- Carries a mower blade on the lower end of a motor shaft.
- Datum: the shaft's axis; z = 0 at the blade's upper face, z up toward the motor.
- The shaft is 20 mm thick, with a parallel key 6 x 6 x 25. Its shoulder is at z = 31 and its full diameter ends at z = 0.5.
- Below that, the shaft's own nose centres the blade, and an M10 bolt pulls blade and hub against the shoulder.
- The blade is a 50 mm wide bar with a tip radius of 203 mm. It has two 6.6 mm holes, 48 mm apart, for 6 mm drive pins with heads 10.5 mm across.
- 3,500 rpm; 2.7 N m steady, 7 N m peak, and shocks from stones.
- 300 a year, for wet grass.

Any tilt of the blade's seat grows nearly seven times from its 30 mm edge to the 203 mm tip. The seat and the bore are therefore turned in one chucking. A welded hub would need the same turning after the weld, so the hub is cut from one piece of bar. C45 stands up to the knocks at the key and the pins, and zinc keeps rust off.

A 36 mm neck surrounds the 20 mm bore and leaves 5.2 mm of steel behind the keyway. It runs up to the shaft's shoulder, so the hub is 31 mm high and the centre bolt clamps it solid.

The flange is 60 mm across and 8 mm thick. With the pins 48 mm apart, their heads clear the neck by 0.75 mm and still rest on the flange. The pin holes lie square to the keyway, away from its thinned wall. At peak torque each pin carries 7 / 0.048 = 146 N, so stones set the size of the pins, not the motor.

The model, in OpenSCAD:

```openscad
// Blade hub. Heights count from the ground: the blade's upper face, z = 0 in the brief, is at z = 113 here.

$fn = 96;
eps = 0.01;

SHAFT_D = 20;
KEY_W = 6;
KEY_TOP = 12.8;
HUB_D = 36;
BLADE_T = 3;
CUT_Z = 100;
BLADE_CRANK = 10;
CUTTER_Z = [147, 223];
BLADE_HUB_Z = CUT_Z + BLADE_CRANK + BLADE_T;
BLADE_HUB_FLANGE = 60;
BLADE_HUB_T = 8;
BLADE_PIN_PITCH = 48;

// A solid of revolution about z through (radius, height) corners.
module turned(profile) {
    rotate_extrude() polygon(profile);
}

function bored_profile(outside, bore, lead = 0.5) =
    let (low = outside[0][1], high = outside[len(outside) - 1][1], r = bore / 2)
    concat(
        [[r, low + lead], [r + lead, low]],
        outside,
        [[r + lead, high], [r, high - lead]]
    );

module keyway(low, high) {
    translate([0, -KEY_W / 2, low - eps])
        cube([KEY_TOP, KEY_W, high - low + 2 * eps]);
}

BLADE_HUB_TOP = CUTTER_Z[0] - 3;

function blade_hub_profile() =
    let (
        r = HUB_D / 2,
        flange = BLADE_HUB_FLANGE / 2,
        low = BLADE_HUB_Z,
        back = BLADE_HUB_Z + BLADE_HUB_T
    )
    [
        [flange - 0.5, low],
        [flange, low + 0.5],
        [flange, back - 1],
        [flange - 1, back],
        [r, back],
        [r, BLADE_HUB_TOP - 1],
        [r - 1, BLADE_HUB_TOP]
    ];

module hub() {
    difference() {
        turned(bored_profile(blade_hub_profile(), SHAFT_D));
        keyway(BLADE_HUB_Z, BLADE_HUB_TOP);
        // for the grooved drive pins
        for (side = [-1, 1])
            translate([0, side * BLADE_PIN_PITCH / 2, BLADE_HUB_Z - eps])
                cylinder(r = 3, h = BLADE_HUB_T + 2 * eps);
    }
}

hub();
```
